Where a boat's upright 90 mm rudder tube comes out through the 6 mm aluminium bottom, the bottom plate has a 98 mm hole, so the tube needs a reinforcement that closes the gap and takes its side load of up to 8.6 kN into the plate. The tube stands on the centre line, where a 10 mm keel bar parts the bottom into two halves that each rise outboard at 13 degrees, and one reinforcing piece goes under each half. It works in seawater, and eight are needed a year.

The bottom plate doesn't touch the tube, so this piece has to carry the load across. Pushed towards one side, the tube bears on one doubler over its own width: 8,600 / (90 × 6) = 16 N/mm². Plate of 6 mm, like the bottom, is ample and welds evenly to it.

Each piece is half of a rounded rectangle, 220 mm long and 114 mm wide. That leaves about 65 mm of plate ahead of the tube and behind it, and 73 mm outboard, so the load enters the bottom over a long weld clear of its hole. The outer corners have 50 mm radii, which spare the weld sharp ends.

An upright tube cuts a sloping plate in an oval. The half hole is therefore drawn 94 mm across the boat and 91 mm along it. The piece is symmetrical fore and aft, so one laser cutting, turned round, serves both sides.

The part in build123d (millimetres):

```python
"""Rudder doubler. One lies on each side of the keel bar, and they take the rudder tube between them."""

import math
from build123d import *

DEADRISE = 13
BOTTOM_T = 6
KEEL_T = 10
GAP = 0.1  # fit-up of the welded seams
RUDDER_DOUBLER = (220, 120)
RUDDER_TUBE_D = 90


def tan(angle):
    return math.tan(math.radians(angle))


def cos(angle):
    return math.cos(math.radians(angle))


def outline(points, mode=Mode.ADD):
    """A polygon in the open sketch, whichever way round its points run."""
    area = sum(a[0] * b[1] - b[0] * a[1] for a, b in zip(points, [*points[1:], points[0]]))
    return Polygon(*(points if area > 0 else points[::-1]), align=None, mode=mode)


def notch(u0, u1, v0, v1):
    outline([(u0, v0), (u1, v0), (u1, v1), (u0, v1)], Mode.SUBTRACT)


def leaning_hole(d):
    """For an upright pipe in a doubler, which lies at the bottom's slope."""
    SlotOverall(d / cos(DEADRISE) + BOTTOM_T * tan(DEADRISE) + 4 * GAP, d + 7 * GAP, rotation=90, mode=Mode.SUBTRACT)


length, width = RUDDER_DOUBLER
with BuildPart() as doubler:
    with BuildSketch():
        RectangleRounded(length, 2 * width, 50)
        leaning_hole(RUDDER_TUBE_D)
        notch(-length, length, -2 * width, (KEEL_T / 2 + GAP) / cos(DEADRISE) + BOTTOM_T / 2 * tan(DEADRISE))
    extrude(amount=BOTTOM_T / 2, both=True)

result = doubler.part
```
